At each end of a lift's travel, a solid stop must catch the moving column if drive limits and switches have failed. There are two stops at each end, one per guide, so 1,200 a year.

Datum: the lift's axis across, and the stop's own mid-height.

- It is fixed to a post whose face is at y = 128. The web there is 5.6 thick, with clearance holes for two M8 x 20 screws at x = ±11.
- The column's pad arrives along z and spans y = 80 to 92. Rail carriages lie beyond y = 92 and must not be struck.
- A polyurethane buffer, 40 x 9 x 8 high, is glued on, facing the pad.
- The column's wall is at y = 80, and passes without touching.
- Standing load: the drive's 5.4 kN peak plus 1.3 kN of weight, shared by two stops: 3.4 kN each.
- Worst load: the same push, with the column caught at the drive's full 200 mm/s. Column, turning screw and rotor then hold about 14 J, 7 J for each stop.
- Room in height: 22.

The stop is a short cantilever: it must reach past the carriages to the pad, but not to the column. A length of 45 mm from the post puts its end at y = 83, 3 mm off the column's wall, with the buffer on the last 9 mm.

The blow asks more than the standing push. If the buffer gives 4 mm, half its height, and its force rises evenly, that force ends at 2 x (7 / 4 + 3.4) = 10.3 kN.

The load's middle is then 40.5 mm from the post, and 10.3 kN gives 417 Nm. At the root, a section 40 wide and 18 high, less the two threads, bends at about 197 MPa, which S235 carries, with little to spare. Levering about the block's edge, 9 mm from the screws, pulls each M8 with 417 / (2 x 0.009) = 23 kN. That is over the 21 kN proof load of class 8.8, so the screws must be class 12.9, good for 35 kN. Such a blow may bend the post's web, which must be looked at before the lift runs again.

The threads are 17 mm deep, since the screws enter 14.4 mm. Bright flat bar needs only a saw cut and two holes tapped in a jig, and one shape serves all four places.

The model, in build123d:

```python
"""Stop block. Reaches past the guide blocks to the end of the column's pad."""

from build123d import *

Y = Vector(0, 1, 0)
Z = Vector(0, 0, 1)
CUT = Mode.SUBTRACT
PITCH = {3: 0.5, 4: 0.7, 5: 0.8, 6: 1, 8: 1.25, 10: 1.5, 12: 1.75, 16: 2}
COLUMN = 160
BLOCK_PAD = (90, 12, 240)
GUIDE_HIGH = 36
RAIL_Y = COLUMN / 2 + BLOCK_PAD[1] + GUIDE_HIGH
UPRIGHT = (180, 44, 6)
RAIL_SEAT = (44, 0.4)
UPRIGHT_Y = RAIL_Y - RAIL_SEAT[1]
STOP = (40, 45, 18)


def facing(points, way):
    return [Plane(Vector(p), z_dir=way).location for p in points]


def block(x0, x1, y0, y1, z0, z1, mode=Mode.ADD):
    with Locations(((x0 + x1) / 2, (y0 + y1) / 2, (z0 + z1) / 2)):
        Box(abs(x1 - x0), abs(y1 - y0), abs(z1 - z0), mode=mode)


def rod(points, diameter, long, way=Z, mode=Mode.ADD):
    with Locations(*facing(points, way)):
        Cylinder(diameter / 2, long, align=(Align.CENTER, Align.CENTER, Align.MIN), mode=mode)


def drill(points, diameter, deep, way=Z):
    """Holes from points on a face that looks along way."""
    rod(points, diameter, deep, -Vector(way), CUT)


def tap(points, size, deep, way=Z):
    """Blind threads, with the core hole three pitches deeper."""
    drill(points, size, deep, way)
    drill(points, round(size - PITCH[size], 1), deep + 3 * PITCH[size], way)


def stop_screws(z):
    return [Vector(x, UPRIGHT_Y + UPRIGHT[2], z) for x in (-11, 11)]


long, deep, high = STOP
with BuildPart() as part:
    block(-long / 2, long / 2, RAIL_Y - deep, RAIL_Y, -high / 2, high / 2)
    tap([(p.X, RAIL_Y, 0) for p in stop_screws(0)], 8, 17, Y)

result = part.part
```
